In the base joint of a robot, a motor pinion with 26 teeth of module 2 (20°, 18 mm wide) must turn a hollow reducer's input sleeve at a third of its speed, on axes 104 mm apart. The gear to be designed sits on that sleeve, on a 72 mm spigot above a flange of 104 mm diameter with six M6 threads on a 92 mm circle; the chamber is 174 mm in diameter, and its roof lies 22 mm above the flange. The pinion's teeth reach from 1 mm below the flange's top face to 17 mm above it. The gear runs in grease at up to 950 rpm, carries 38 N·m at peak in both directions with little backlash, and 300 are needed a year.

Three times 26 gives 78 teeth, and (78 + 26) × 2 / 2 = 104 mm fits the axes without profile shift. The tip diameter is 160 mm, which leaves 7 mm to the chamber wall.

At peak the teeth carry 38 / 0.078 = 490 N. A face 16 mm wide takes that easily and stays within the pinion's 18 mm, so a small axial error doesn't narrow the contact. Each tooth is thinned by 0.04 mm for backlash.

The gear's top is 6 mm under the roof, exactly the height of an M6 head. The heads are therefore sunk 7 mm, with 9 mm of steel left beneath them.

Reversing load and long life call for 16MnCr5, hobbed soft and case hardened. Bore and seating face are then ground, because hardening distorts them and they decide how true the teeth run.

The model, in build123d:

```python
"""Centre gear."""

import math
from types import SimpleNamespace as Sizes
from build123d import *

LEAD_IN = 0.5
CLEAR = {3: 3.4, 4: 4.5, 5: 5.5, 6: 6.6, 8: 9, 10: 11, 12: 13.5, 16: 18}
COUNTERBORE = {3: 6, 5: 9.5, 6: 11}
DRILL_POINT = 140
MODULE = 2
WHEEL_TEETH = 78
BACKLASH = 0.04
WHEEL = Sizes(z=232, t=16, bore=72, pcd=92, count=6, screw=6, sunk=7)
TUBE = Sizes(bore=47, flange=76, flange_t=6, recess=6.5, top=296, pcd=66, count=4, screw=3, sunk=3.3)
ADAPTER = Sizes(d=126, t=16, spigot=6, pcd=112, count=4, screw=6, sunk=7, bore=40)
CRANK_CAP = Sizes(d=80, t=8, pcd=68, count=4, screw=4, spigot=4.9, roof=3)
PIVOT = Sizes(head=48, head_t=6, gap=0.5, right=-92, spot=54, boss=46, end=-64, flange=60, pcd=48, count=3, screw=5, relief=(34, 7))


def polar(r, angle):
    return r * math.cos(math.radians(angle)), r * math.sin(math.radians(angle))


UP, DOWN, LEFT, RIGHT, AHEAD, REAR = (0, 0, 1), (0, 0, -1), (0, 1, 0), (0, -1, 0), (1, 0, 0), (-1, 0, 0)


def facing(way, x=0, y=0, z=0):
    return Plane((x, y, z), x_dir={REAR: RIGHT, AHEAD: LEFT}.get(way, AHEAD), z_dir=way)


CENTRE = [(0, 0)]


def circle_of(pcd, count, start=0):
    return [polar(pcd / 2, start + 360 * k / count) for k in range(count)]


TUBE_SCREWS, WHEEL_SCREWS, ADAPTER_SCREWS, CRANK_CAP_SCREWS, SLEEVE_SCREWS = (circle_of(ring.pcd, ring.count) for ring in (TUBE, WHEEL, ADAPTER, CRANK_CAP, PIVOT))


def outline(corners):
    """A flat face through corners (x, y) or (x, y, radius)."""
    spots, edges, ends = [Vector(*c[:2]) for c in corners], [], []
    for k, corner in enumerate(corners):
        here = spots[k]
        if len(corner) == 2:
            ends.append((here, here))
            continue
        back, on = (spots[k - 1] - here).normalized(), (spots[(k + 1) % len(spots)] - here).normalized()
        half, radius = math.radians(back.get_angle(on)) / 2, corner[2]
        ends.append((here + back * (radius / math.tan(half)), here + on * (radius / math.tan(half))))
        edges.append(Edge.make_three_point_arc(ends[-1][0], here + (back + on).normalized() * (radius / math.sin(half) - radius), ends[-1][1]))
    edges += [Edge.make_line(a[1], b[0]) for a, b in zip(ends, ends[1:] + ends[:1]) if (a[1] - b[0]).length > 1e-6]
    face = Face(Wire(edges))
    return face if face.normal_at().Z > 0 else -face


def turned(face, profile, spots=CENTRE, mode=Mode.ADD):
    """Revolves corners (diameter, height over the face, and a corner radius if any) about the face's normal at each spot."""
    solid = Solid.revolve(Plane.XZ * outline([(d / 2, *rest) for d, *rest in profile]), 360, Axis.Z)
    add([solid.moved(face.location * Pos(*spot)) for spot in spots], mode=mode)


def drum(face, d, low, high, spots=CENTRE, mode=Mode.ADD, bore=0):
    turned(face, [(bore, low), (d, low), (d, high), (bore, high)], spots, mode)


def seat(face, *steps, spots=CENTRE):
    """A stepped bore with a lead-in: (diameter, depth) from the mouth inward."""
    mouth, profile, level = steps[0][0], [], LEAD_IN
    for d, depth in steps:
        profile, level = profile + [(d, -level), (d, -depth)], depth
    turned(face, [(0, 0), (mouth + 2 * LEAD_IN, 0), *profile, (0, -level)], spots, Mode.SUBTRACT)


def point_of(d):
    return d / 2 / math.tan(math.radians(DRILL_POINT / 2))


def drilled(face, spots, d, depth, above=0):
    turned(face, [(0, above), (d, above), (d, -depth), (0, -depth - point_of(d))], spots, Mode.SUBTRACT)


def gear_outline(teeth):
    """Involute teeth of 20 degrees, the first on the x axis."""
    pitch, pressure = MODULE * teeth / 2, math.radians(20)
    base, root, tip = pitch * math.cos(pressure), pitch - 1.25 * MODULE, pitch + MODULE
    involute = lambda r: math.tan(math.acos(min(base / r, 1))) - math.acos(min(base / r, 1))
    half = lambda r: math.degrees((math.pi * MODULE / 2 - BACKLASH) / (2 * pitch) + involute(pitch) - involute(r))
    start = max(base, root)
    radii, edges = [start + (tip - start) * k / 4 for k in range(5)], []
    for k in range(teeth):
        at, step = 360 * k / teeth, 360 / teeth
        for side in (-1, 1):
            edges.append(Edge.make_spline([Vector(*polar(r, at + side * half(r))) for r in radii]))
            if root < start:
                edges.append(Edge.make_line(polar(root, at + side * half(start)), polar(start, at + side * half(start))))
        edges.append(Edge.make_three_point_arc(polar(tip, at - half(tip)), polar(tip, at), polar(tip, at + half(tip))))
        edges.append(Edge.make_three_point_arc(polar(root, at + half(start)), polar(root, at + step / 2), polar(root, at + step - half(start))))
    return Face(Wire(edges))


with BuildPart() as wheel:
    extrude(gear_outline(WHEEL_TEETH), WHEEL.t, dir=UP)
    top = facing(UP, z=WHEEL.t)
    seat(facing(DOWN), (WHEEL.bore, WHEEL.t))
    drilled(top, WHEEL_SCREWS, CLEAR[WHEEL.screw], WHEEL.t)
    drum(top, COUNTERBORE[WHEEL.screw], -WHEEL.sunk, 0, WHEEL_SCREWS, Mode.SUBTRACT)

result = wheel.part
```
